A robotic mower's steered front wheel hangs from this part, on one side only. Origin: where the vertical steering axis crosses the wheel's axis.

- Top: the steering pin's flange, 49 mm across, sits at 74.5 mm with four M4 screws from above on a 40 mm circle at 45°. A spigot under it, 30.8 mm across and 1 mm deep, centres it. Fixed parts begin at 80.5.
- Inboard: the wheel's hollow axle has a flange 64 mm across at 54 mm, with a 43 mm bore to centre on and six M3 threads on a 56 mm circle.
- The wheel is 122 mm across and reaches 47 mm inboard. Everything must turn within 80 mm of the steering axis.
- A 4 mm cable runs from the pin's 10 mm bore to the axle's middle, through a rubber grommet for a 16 mm hole in a 3.5 mm wall. A 1.5 mm sheet cover, 66 mm wide, closes its path from inboard and, up to 39 mm from the steering axis, from above, with two M3 screws 39 mm up, 19 mm either side.

Worst load: 450 N upward at the wheel. Mud, fertiliser, hose. 6,000 a year, the same piece on both sides.

The load runs in on the steering axis and must go round the wheel, so the part is an L: an arm over the tyre and a leg down its inner side. With 6,000 a year and a cable path to shape, it is die-cast in A380, then drilled, tapped and powder coated.

Arm and leg are open channels with 3.5 mm floors and side walls of about 4 mm. The cable lies inside, and the cover shuts them up to 39 mm from the steering axis. The leg is 15.5 mm deep and the arm 13 mm, which leaves about 4 mm over the tyre.

At the arm's root, 450 N x 54 mm = 24 N m gives about 70 N/mm², under half of the alloy's yield.

Four bosses in a round dish carry the pin's flange. A raised ring, 42.8 mm across, centres the axle, and its screws are driven from inside the channel. Small holes in the leg air the channel. They don't drain it: the lowest are 30 mm above the wheel's axis, and with them alone, water that runs in round the pin, where the dish is open, would stand 58 mm deep over the axle's screws and the grommet. So a 5 mm drain hole is drilled through the middle of the leg's foot, 65 mm inboard of the steering axis. The channels lean 3° and the outside 1° for the die. Six flutes mark the dish's rim.

CAD program (FreeCAD, mm):

```python
"""Fork. The origin lies on the ground under the steering axis, 61 mm below the wheel's axis; z is up, and inboard is -x."""

import math
import FreeCAD as App
import Part
from FreeCAD import Vector


def both(*half):
    """A symmetric outline from the corners (x, y, radius) of its +x half."""
    return (*half, *((-x, y, r) for x, y, r in half[::-1] if x))


def pairs(*spots):
    return [(side * x, *rest) for x, *rest in spots for side in (1, -1)]


def circle_of(count, radius, start=45):
    turns = [math.radians(start + 360 * k / count) for k in range(count)]
    return [(radius * math.cos(t), radius * math.sin(t)) for t in turns]


def tan(degrees):
    return math.tan(math.radians(degrees))


FRONT_Z = 61
DRAFT_DEG = 1
DRAFT = tan(DRAFT_DEG)
CLEAR = {2.9: 3.3, 3: 3.4, 4: 4.5, 4.2: 4.6, 5: 5.5}
PITCH, TAP_DRILL = {3: 0.5, 4: 0.7, 5: 0.8, 6: 1}, {3: 2.5, 4: 3.3, 5: 4.2}
THREAD_L = 10
FORK_IN, FORK_FACE, FORK_UNDER, FORK_TOP, FORK_HALF, FORK_BEND, DISC_R, FORK_WALL = -69.5, -54, 126, 139, 35, 22, 38, 3.5
FORK_RISE = tan(0.6)  # draft under the arm
COVER_SCREWS = pairs((19, 100))
FLUTE_D, FLUTE_R, FLUTE_DEG, LEG_HOLES = 8, 41, (25, 55, 85), ((-62, 91), (-62, 103))  # holes as x, z
DRAIN_X, DRAIN_D = -65, 5
KINGPIN_FOOT = 135.5
KINGPIN_SCREWS = circle_of(4, 20)
STUB_SCREWS = circle_of(6, 28, 0)
# profiles in (y, z) that run along +x, and in (x, z) that run along -y
ACROSS = App.Placement(Vector(), App.Rotation(Vector(1, 1, 1), 120)).toMatrix()
AHEAD = App.Placement(Vector(), App.Rotation(Vector(1, 0, 0), 90)).toMatrix()


def bends(corners, z, inset=0):
    """For each corner (x, y, radius) of a convex, counterclockwise outline that is moved in by inset: where its arc starts, its centre, its end, and its angle."""
    spots = [Vector(x, y, z) for x, y, _ in corners]
    out = []
    for k, here in enumerate(spots):
        come = (here - spots[k - 1]).normalize()
        go = (spots[(k + 1) % len(spots)] - here).normalize()
        turn = math.atan2(come.cross(go).z, come.dot(go))
        left = Vector(-come.y, come.x, 0)
        moved = here + (left + Vector(-go.y, go.x, 0)) * (inset / (1 + come.dot(go)))
        radius = corners[k][2] - inset if corners[k][2] else 0
        reach = radius * math.tan(turn / 2)
        start = moved - come * reach
        out.append((start, start + left * radius, moved + go * reach, math.degrees(turn) if radius else 0))
    return out


def sheet_of(arcs):
    edges = []
    for (start, centre, end, turn), after in zip(arcs, arcs[1:] + arcs[:1]):
        if turn:
            middle = centre + App.Rotation(Vector(0, 0, 1), turn / 2).multVec(start - centre)
            edges.append(Part.Arc(start, middle, end).toShape())
        edges.append(Part.LineSegment(end, after[0]).toShape())
    return Part.Face(Part.Wire(edges))


def slab(corners, z0, z1):
    return sheet_of(bends(corners, z0)).extrude(Vector(0, 0, z1 - z0))


def drafted(corners, z0, z1, slope):
    """An extrusion that has its size at z0 and narrows toward z1, with exact planes and cones."""
    lower, upper = bends(corners, z0), bends(corners, z1, slope * abs(z1 - z0))
    faces = [sheet_of(lower), sheet_of(upper)]
    for k, (a, b) in enumerate(zip(lower, upper)):
        after = (k + 1) % len(lower)
        faces.append(Part.Face(Part.makePolygon([a[2], lower[after][0], upper[after][0], b[2], a[2]])))
        if a[3]:
            faces.append(Part.makeLine(a[0], b[0]).revolve(a[1], Vector(0, 0, 1), a[3]))
    return Part.makeSolid(Part.Shell(faces))


def peg(start, d0, end, d1):
    """A round, drafted boss or hole from start to end."""
    way = end - start
    return Part.makeCone(d0 / 2, d1 / 2, way.Length, start, way)


def rod(start, end, d):
    way = end - start
    return Part.makeCylinder(d / 2, way.Length, start, way)


def blind_thread(y, z, mouth, end, size):
    """A tapped hole along x; the drill runs two pitches past the thread's end."""
    floor = end + math.copysign(2 * PITCH[size], end - mouth)
    return [rod(Vector(mouth, y, z), Vector(end, y, z), size), rod(Vector(mouth, y, z), Vector(floor, y, z), TAP_DRILL[size])]


def fork_trays():
    """The cable's channel in the leg, and in the top."""
    half = FORK_HALF - FORK_WALL - 1.2
    leg = drafted(both((half - 0.8, FRONT_Z - half + 0.8, half - 1.5), (half + 0.6, 150, 0)), FORK_IN - 1, FORK_FACE - FORK_WALL, tan(3)).transformed(ACROSS)
    top = drafted(((-75, -half - 0.4, 0), (0, -half - 0.4, 0), (0, half + 0.4, 0), (-75, half + 0.4, 0)), FORK_TOP + 1, FORK_UNDER + FORK_WALL, tan(3))
    dish = peg(Vector(0, 0, FORK_UNDER + FORK_WALL), 2 * (DISC_R - FORK_WALL) - 1.2, Vector(0, 0, FORK_TOP + 1), 2 * (DISC_R - FORK_WALL))
    dish.rotate(Vector(), Vector(0, 0, 1), 180)  # seam toward the arm
    heads = [peg(Vector(FORK_IN - 1, y, FRONT_Z + z), 7, Vector(FORK_FACE - FORK_WALL, y, FRONT_Z + z), 6.2) for y, z in STUB_SCREWS]
    return [leg, top, dish, *heads]


FOOT_R = FORK_HALF - DRAFT * (FORK_TOP - FRONT_Z + FORK_HALF)
FORK_LEG = both((FOOT_R, FRONT_Z - FOOT_R - 0.5, FOOT_R - 0.1), (FORK_HALF + DRAFT, FORK_TOP + 1, 0))


def under_fork():
    """The room of the wheel, beside the leg and under the arm."""
    return slab(((FORK_FACE, 0, 0), (80, 0, 0), (80, FORK_UNDER + FORK_RISE * 80, 0), (FORK_FACE, FORK_UNDER + FORK_RISE * FORK_FACE, 4)), -45, 45).transformed(AHEAD)


def fork_casting():
    side = ((FORK_IN, 20, 0), (0, 20, 0), (0, FORK_TOP, 0), (FORK_IN, FORK_TOP, FORK_BEND))
    fork = slab(side, -40, 40).transformed(AHEAD)
    fork = fork.common(slab(FORK_LEG, -80, 10).transformed(ACROSS))
    disc = peg(Vector(0, 0, FORK_UNDER - 1), 2 * DISC_R - 0.8, Vector(0, 0, FORK_TOP), 2 * DISC_R)
    disc.rotate(Vector(), Vector(0, 0, 1), 180)  # seam inside the arm
    fork = fork.fuse(disc).removeSplitter()
    fork = fork.cut(under_fork())
    flutes = []
    for at in FLUTE_DEG:
        for way in (1, -1):
            x, y = FLUTE_R * math.cos(math.radians(at)), way * FLUTE_R * math.sin(math.radians(at))
            flutes.append(peg(Vector(x, y, FORK_UNDER - 2), FLUTE_D + 0.6, Vector(x, y, FORK_TOP + 1), FLUTE_D))
    fork = fork.cut(flutes)
    fork = fork.cut(fork_trays())
    bosses = [peg(Vector(x, y, FORK_UNDER + 1), 9.6, Vector(x, y, KINGPIN_FOOT), 8.8) for x, y in KINGPIN_SCREWS]
    bosses += [peg(Vector(FORK_FACE - 1, y, z), 7.6, Vector(FORK_IN, y, z), 6.4) for y, z in COVER_SCREWS]
    root, tip = Vector(FORK_FACE - 1, 0, FRONT_Z), Vector(FORK_FACE + 2, 0, FRONT_Z)
    bosses.append(peg(root, 2 * 21.4, tip, 2 * 21.3).cut(peg(root, 2 * 18.6, tip, 2 * 18.9)))  # pilot of the stub
    fork = fork.fuse(bosses).removeSplitter()
    return fork.cut(peg(Vector(FORK_FACE - 5, 0, FRONT_Z), 16, Vector(FORK_FACE + 1, 0, FRONT_Z), 16.6))


def make_fork():
    holes = [rod(Vector(x, y, FORK_UNDER - 1), Vector(x, y, KINGPIN_FOOT + 1), 4) for x, y in KINGPIN_SCREWS]
    for y, z in COVER_SCREWS:
        holes += blind_thread(y, z, FORK_IN, FORK_IN + THREAD_L, 3)
    holes += [rod(Vector(FORK_FACE - FORK_WALL - 1, y, FRONT_Z + z), Vector(FORK_FACE + 3, y, FRONT_Z + z), CLEAR[3]) for y, z in STUB_SCREWS]
    holes += [rod(Vector(x, side * (FORK_HALF - 7), z), Vector(x, side * (FORK_HALF + 1), z), 3) for x, z in LEG_HOLES for side in (1, -1)]  # air the cable's channel
    holes.append(rod(Vector(DRAIN_X, 0, FRONT_Z - FORK_HALF), Vector(DRAIN_X, 0, FRONT_Z - 25), DRAIN_D))  # drains it through the leg's foot
    return fork_casting().cut(holes).removeSplitter()


result = make_fork()
Part.show(result)
```
